- Feed screw of a hand pipe cutter: turned by a knob, it pushes a spring pack and a slide towards the wheel, 1.5 mm a turn.
- Datum: x along its axis, with the jaw at its zero setting.
- Runs in a frame boss tapped M10 × 1.5, x −28 to −2, and travels from −30.8 to +3.5 mm.
- Knob: plastic, 25 mm long, front end at x −44.6; must not slip.
- A collar, bore Ø6.2, takes the thrust at x 28.8.
- A floating tip, bore Ø6.2, has its floor at x 43.2 and comes back 1.5 mm under load.
- A 2.5 × 10 spring pin crosses at x 38.3 and holds the springs' preload of 275 N.
- Worst case 2.5 N m and 1,800 N thrust.
- Greased, but exposed to damp and grit; 10,000 a year.

Starting from 10 mm bright bar, only the two ends and one neck need turning down, and the thread is cut on the bar's own diameter. C45 is ample: at the 8.1 mm thread root, 1,800 N gives 35 MPa. It is blackened.

- The jaw end is a 6 mm spigot up to x 41.5. That stays 0.2 mm off the tip's floor when the tip has come back.
- The step from 10 to 6 mm is the shoulder that pushes the collar, so the spigot carries no thrust.
- The thread runs from a 7.6 mm neck, where the tool runs out, to the shoulder. The neck takes only torque: 16 × 2,500 / (π × 7.6³) = 29 MPa.
- The knob end is 8 mm across and 14 mm long, to be knurled for moulding on. The 10 mm shank in front of it gives the plastic a shoulder.
- The cross hole is 2.5 mm, so the spring pin sits tight.

CAD program (CadQuery, mm):

```python
"""Spindle."""

import math
import cadquery as cq

THREAD_D, PITCH, THREAD_ROOT_D, THREAD_ROOT_W, THREAD_FROM = 10, 1.5, 8.1, 0.25, -32.5  # M10 x 1.5 6g, right-hand
NECK_D, NECK_FROM, NECK_TO, CHAMFER = 7.6, -34.7, -31.6, 0.5
KNURL_D, KNURL_L = 8, 14
SPIGOT_D = 6
SPIGOT_END = 41.5
CROSS_PIN_X = 38.3
CROSS_PIN_D = 2.5
COLLAR_T = 1.2
DISC_FITTED_H = 1.4
STACK_TO = 36.1
DISCS = 4
SHIM_T = 0.5
STACK_FROM = STACK_TO - DISCS * DISC_FITTED_H - SHIM_T
THREAD_TO = STACK_FROM - COLLAR_T
THREAD_TURNS = math.ceil((THREAD_TO - THREAD_FROM) / PITCH) + 1
KNOB_FACE = -45
KNOB_COLLAR_H = 0.4
SHANK_FROM = KNOB_FACE + KNOB_COLLAR_H
SPINDLE_END = SHANK_FROM - KNURL_L


def spindle_blank():
    """The spindle before its thread is cut; Z is the tool's X."""
    r, knurl, spigot = (d / 2 for d in (THREAD_D, KNURL_D, SPIGOT_D))
    return (
        cq.Workplane("XZ")
        .polyline([(0, SPINDLE_END), (knurl - CHAMFER, SPINDLE_END), (knurl, SPINDLE_END + CHAMFER), (knurl, SHANK_FROM),
                   (r, SHANK_FROM), (r, NECK_FROM), (NECK_D / 2, NECK_FROM), (NECK_D / 2, NECK_TO), (r, NECK_TO + r - NECK_D / 2),
                   (r, THREAD_TO - CHAMFER), (r - CHAMFER, THREAD_TO), (spigot, THREAD_TO),
                   (spigot, SPIGOT_END - CHAMFER), (spigot - CHAMFER, SPIGOT_END), (0, SPIGOT_END)])
        .close()
        .revolve(360, (0, 0, 0), (0, 1, 0))
    )


root, crest = THREAD_ROOT_D / 2, THREAD_D / 2 + 0.05
flank = THREAD_ROOT_W / 2 + (crest - root) * math.tan(math.radians(30))
profile = [(root, -THREAD_ROOT_W / 2), (crest, -flank), (crest, flank), (root, THREAD_ROOT_W / 2)]
helices = [cq.Wire.makeHelix(PITCH, PITCH, x, center=cq.Vector(0, 0, z)).Edges()[0] for x, z in profile]
sides = [cq.Face.makeRuledSurface(a, b) for a, b in zip(helices, helices[1:] + helices[:1])]
ends = [
    cq.Face.makeFromWires(cq.Wire.makePolygon([cq.Vector(x, 0, z + rise) for x, z in profile], close=True))
    for rise in (0, PITCH)
]
groove = cq.Solid.makeSolid(cq.Shell.makeShell(sides + ends))
thread = cq.Workplane("XY").newObject(
    [groove.moved(cq.Location(cq.Vector(0, 0, THREAD_FROM + k * PITCH))) for k in range(THREAD_TURNS)]
)
cross_pin_hole = (
    cq.Workplane("YZ", origin=(0, 0, CROSS_PIN_X))
    .circle(CROSS_PIN_D / 2)
    .extrude(SPIGOT_D, both=True)
)

result = spindle_blank().cut(thread, tol=1e-5).cut(cross_pin_hole)
```
